At a robot's elbow, the forearm hangs under a flat reducer. This flange connects them. Depths are measured down from the reducer's output face.

- Reducer output: rim 49 mm across and 2 mm proud of the reducer's fixed ring, eight M3 threads on a 43 mm circle, 4.5 mm deep.
- The input shaft's lower bearing, 19 mm outside and 5 mm wide, sits right under that face and must be free to slide.
- A cable tube of 6.5 mm runs down the axis and is fixed here.
- The flange turns in a 56 mm opening of the housing, down to depth 16.
- Forearm: seat at depth 23, pilot bore 54 mm and 4 mm deep; four M4 screws from below on 31.5 mm at 45°, entering 7.5 mm; a 3 mm pin at radius 15.75, at 180°.
- Load: 38 N·m of tilt and 9 N·m of torque.
- 60 a year.

Everything here is concentric, so the rim, the seat for the reducer and the seat for the bearing are turned in one chucking. The material is 6061.

One outside diameter does two jobs: 54 mm fits the forearm's pilot and leaves 1 mm all round in the housing's opening. At the top, a recess 1.5 mm deep fits over the reducer's rim and centres the flange.

The reducer's screws have to come from below, through 23 mm of flange. They drop into wells of 6.5 mm that leave 4 mm under the heads, so an M3 × 8 is long enough. In tilt the worst of them carries 4 × 38 / (8 × 0.043) = 440 N. The forearm's M4 screws see about 1,200 N, in threads 9 mm deep.

The bearing's seat is a plain 19 mm bore. Below it, the bore closes to 6.55 mm for the tube, which is glued in.

The model, in build123d:

```python
"""Elbow flange. z = 0 is the underside of the reducer's fixed ring; the output face, from which depths are measured, is z = -2."""

import math
from collections import namedtuple
from functools import cache
from build123d import *

GAP = 1.5
Gear = namedtuple("Gear", "size outside height screws pcd spigot output_pcd wave wave_bore wave_pcd")
GEAR_14 = Gear(14, 70, 15.5, 8, 64, 49, 43, 35.5, 11, 17)
Joint = namedtuple("Joint", "name gear lip flange_screws swing stop_r track_r head_angle teeth span motor_h hangs")
ELBOW = Joint("Elbow", GEAR_14, 18, (4, 31.5, 4), 164, 42, 33.5, 0, 100, 109.2, 23.5, 1)
WRIST = Joint("Wrist", GEAR_14, 5, (4, 31.5, 3), 960, 41, 33.5, -22.5, 75, 71.5, 18.5, -1)
SPIGOT_Z = -2
INPUT_BEARING = (10, 19, 5)
FLANGE_RECESS = 5.5
TUBE_D = 6.5
RING_D = 12.5
PITCH = {2: 0.4, 2.5: 0.45, 3: 0.5, 4: 0.7, 5: 0.8, 6: 1, 8: 1.25, 10: 1.5, 12: 1.75}
CLEAR = {2: 2.4, 2.5: 2.9, 3: 3.4, 4: 4.5, 5: 5.5, 6: 6.6, 8: 9, 12: 13}
UP = (0, 0, 1)
DOWN = (0, 0, -1)
CUT = Mode.SUBTRACT


def polar(r, angle, x=0, y=0):
    return (x + r * math.cos(math.radians(angle)), y + r * math.sin(math.radians(angle)))


def circle_of(count, pcd, start=0, x=0, y=0):
    return [polar(pcd / 2, start + 360 * k / count, x, y) for k in range(count)]


def at(points, z):
    return [(x, y, z) for x, y in points]


def outline(points):
    """A flat face through corners (x, y) or (x, y, radius)."""
    ends = []
    for before, p, after in zip(points[-1:] + points[:-1], points, points[1:] + points[:1]):
        here = Vector(*p[:2])
        if len(p) == 2:
            ends.append((here, None, here))
            continue
        a, b = ((Vector(*q[:2]) - here).normalized() for q in (before, after))
        half = math.radians(a.get_angle(b)) / 2
        run, rise = p[2] / math.tan(half), p[2] / math.sin(half) - p[2]
        ends.append((here + a * run, here + (a + b).normalized() * rise, here + b * run))
    edges = []
    for (start, middle, end), following in zip(ends, ends[1:] + ends[:1]):
        if middle is not None:
            edges.append(Edge.make_three_point_arc(start, middle, end))
        if (following[0] - end).length > 1e-6:
            edges.append(Edge.make_line(end, following[0]))
    return Face(Wire(edges))


def turned(profile, mode=Mode.ADD):
    """A body of revolution about z from corners (r, z)."""
    revolve(Plane.XZ * outline(profile), Axis.Z, mode=mode)


def hole(spots, d, depth, way=DOWN, kind="plain"):
    """Holes from their mouths along way. plain: flat-ended or through; reamed: H7 down to the drill's point; sunk: for the countersunk screw Md;
    tap, blind tap: thread Md; seat, blind seat: H7 with a lead-in; pin: H7 with a drilled run-out."""
    r, core = d / 2, (d - PITCH.get(d, 0)) / 2
    if kind == "sunk":
        side = [(1.13 * d, 0), (CLEAR[d] / 2, 1.13 * d - CLEAR[d] / 2), (CLEAR[d] / 2, depth), (0, depth)]
    elif kind == "blind tap":
        side = [(r, 0), (r, depth), (core, depth), (core, depth + 3 * PITCH[d]), (0, depth + 3 * PITCH[d] + 0.6 * core)]
    elif kind == "reamed":
        side = [(r, 0), (r, depth), (0, depth + 0.6 * r)]
    elif kind == "pin":
        side = [(r, 0), (r, depth), (r - 0.1, depth), (r - 0.1, depth + 1), (0, depth + 1 + 0.6 * (r - 0.1))]
    elif "seat" in kind:
        side = [(r + 0.3, 0), (r, 0.3), (r, depth), (0, depth)]
    else:
        side = [(r, 0), (r, depth), (0, depth)]
    cutter = Solid.revolve(Plane.XZ * outline([(0, 0), *side]), 360, Axis.Z)
    add([Plane(spot, z_dir=way) * cutter for spot in spots], mode=CUT)


def output_screws(gear):
    return circle_of(gear.screws, gear.output_pcd, 180 / gear.screws)


def flange_d(joint):
    return joint.gear.spigot + 5


def flange_low(joint):
    return -joint.lip - GAP - FLANGE_RECESS


def flange_bore(joint):
    return (RING_D if joint is WRIST else TUBE_D) + 0.05


def flange_holes(joint):
    return circle_of(*joint.flange_screws[:2], 45 if joint.flange_screws[0] == 4 else 30)


def flange_dowel(joint):
    return (-joint.flange_screws[1] / 2, 0)


LOWER_BEARING = SPIGOT_Z - INPUT_BEARING[2]


def output_flange(joint):
    """Screwed under the unit's output; the next link hangs on it. The cable tube, or the wrist's slip ring, is glued into its bore."""
    gear, r, low, size = joint.gear, flange_d(joint) / 2 - 0.01, flange_low(joint), joint.flange_screws[2]
    bore, seat, spigot = flange_bore(joint) / 2, INPUT_BEARING[1] / 2, gear.spigot / 2
    with BuildPart() as part:
        turned([(bore + 0.8, low), (r - 0.5, low), (r, low + 0.5), (r, -0.5), (spigot + 0.3, -0.5), (spigot, -0.8), (spigot, SPIGOT_Z), (seat + 0.3, SPIGOT_Z), (seat, SPIGOT_Z - 0.3),
                (seat, LOWER_BEARING), (8, LOWER_BEARING), (8, LOWER_BEARING - 0.5), (bore, LOWER_BEARING - 0.5), (bore, low + 0.8)])
        hole(at(output_screws(gear), low), 6.5, SPIGOT_Z - 4 - low, UP)
        hole(at(output_screws(gear), SPIGOT_Z - 4), CLEAR[3], 4, UP)
        hole(at(flange_holes(joint), low), size, *((SPIGOT_Z - low, UP, "tap") if joint is WRIST else (9, UP, "blind tap")))
        hole(at([flange_dowel(joint)], low), 3, 5.5, UP, "pin")
    return part.part


@cache
def make_elbow_flange():
    return output_flange(ELBOW)


result = make_elbow_flange()
```
